Background: a 10-inch touch screen on a driverless truck is screwed to a steel back plate. It needs a surround that closes the sides and leaves only the screen's frame showing. Positions are from the centre of the back plate's upper part.

- Back plate: 272 wide, 191 high. Below this upper part it runs on, 208 wide at first. The surround is fixed to it for good.
- Screen body: 226 x 138 mm, centred 7.5 above the datum. It goes in from the front.
- Screen frame: 240 x 152. Its rear face stands 56.5 in front of the plate and should cover the opening's edge.
- Screws from behind hold the screen, so the surround carries only its own weight and knocks from hands.
- Indoors, painted surroundings.
- Make 300 a year.

This is a shallow pan with a window. I laser-cut it from 2 mm DC01, which bends cleanly, and fold up four sides. No tool is needed beyond the press brake.

Outside it measures 272 x 191, flush with the back plate, so a weld can run round the joint. Only where the plate runs on below does the weld lie in an inside corner. It is 56 deep, which leaves 0.5 between its face and the screen's frame. The frame then never rests on thin sheet, and the screws pull the screen against the back plate.

The window is 228 x 140, 1 mm larger all round than the screen's body. The frame overlaps its edge by 6 mm on every side and hides it. As the screen sits 7.5 above the middle, 18 mm of face remains above the window and 33 below.

At the corners the bends stop short of each other, so they don't collide. If the sides stopped there too, a slit 3.5 mm wide would run down each corner, and the surround wouldn't close the sides. So each side runs on by 2 mm at both ends, behind its bend. The 0.7 mm that remains is welded up together with the notch at the bends, and ground flush before painting. Inside bend radius is 2, one sheet thickness.

The model, in CadQuery:

```python
"""Screen housing. A pan whose face lies on z = 0; y is up, and the back plate's front is at z = -56."""

import math
import cadquery as cq

SCREEN_Z = 1287.5
SCREEN_W = 272
SCREEN_H = 191
SCREEN_D = 56
SCREEN_T = 2
PANEL_Z = 1295
PANEL = (240, 152)
SIDE_RUN = 2  # how far each side runs on past the ends of its bend


def bend(plane, edge, length, thickness):
    """A quarter bend back from the face's edge, at a radius of one thickness, centred along its length."""
    c = math.sqrt(0.5)
    return (
        cq.Workplane(plane)
        .moveTo(edge, 0)
        .threePointArc(
            (edge + 2 * thickness * c, -2 * thickness * (1 - c)),
            (edge + 2 * thickness, -2 * thickness),
        )
        .lineTo(edge + thickness, -2 * thickness)
        .threePointArc(
            (edge + thickness * c, -2 * thickness + thickness * c),
            (edge, -thickness),
        )
        .close()
        .extrude(length / 2, both=True)
    )


x, y = SCREEN_W / 2 - 2 * SCREEN_T, SCREEN_H / 2 - 2 * SCREEN_T

window = (
    cq.Workplane("XY")
    .box(PANEL[0] - 12, PANEL[1] - 12, 4 * SCREEN_T)
    .edges("|Z")
    .fillet(3)
    .translate((0, PANEL_Z - SCREEN_Z, 0))
)
housing = cq.Workplane("XY").rect(2 * x, 2 * y).extrude(-SCREEN_T).cut(window)

side_bend = bend("XZ", x, 2 * (y - 0.5), SCREEN_T)
top_bend = bend("YZ", y, 2 * (x - 0.5), SCREEN_T)

# behind the bends the sides nearly meet, and a weld closes each corner
behind = cq.Workplane("XY", origin=(0, 0, -2 * SCREEN_T))
sides = (
    behind.rarray(SCREEN_W - SCREEN_T, 1, 2, 1)
    .rect(SCREEN_T, 2 * (y - 0.5 + SIDE_RUN))
    .extrude(2 * SCREEN_T - SCREEN_D)
)
top_and_bottom = (
    behind.rarray(1, SCREEN_H - SCREEN_T, 1, 2)
    .rect(2 * (x - 0.5 + SIDE_RUN), SCREEN_T)
    .extrude(2 * SCREEN_T - SCREEN_D)
)

housing = (
    housing.union(side_bend)
    .union(side_bend.mirror("YZ"))
    .union(top_bend)
    .union(top_bend.mirror("XZ"))
    .union(sides)
    .union(top_and_bottom)
)

result = housing
```
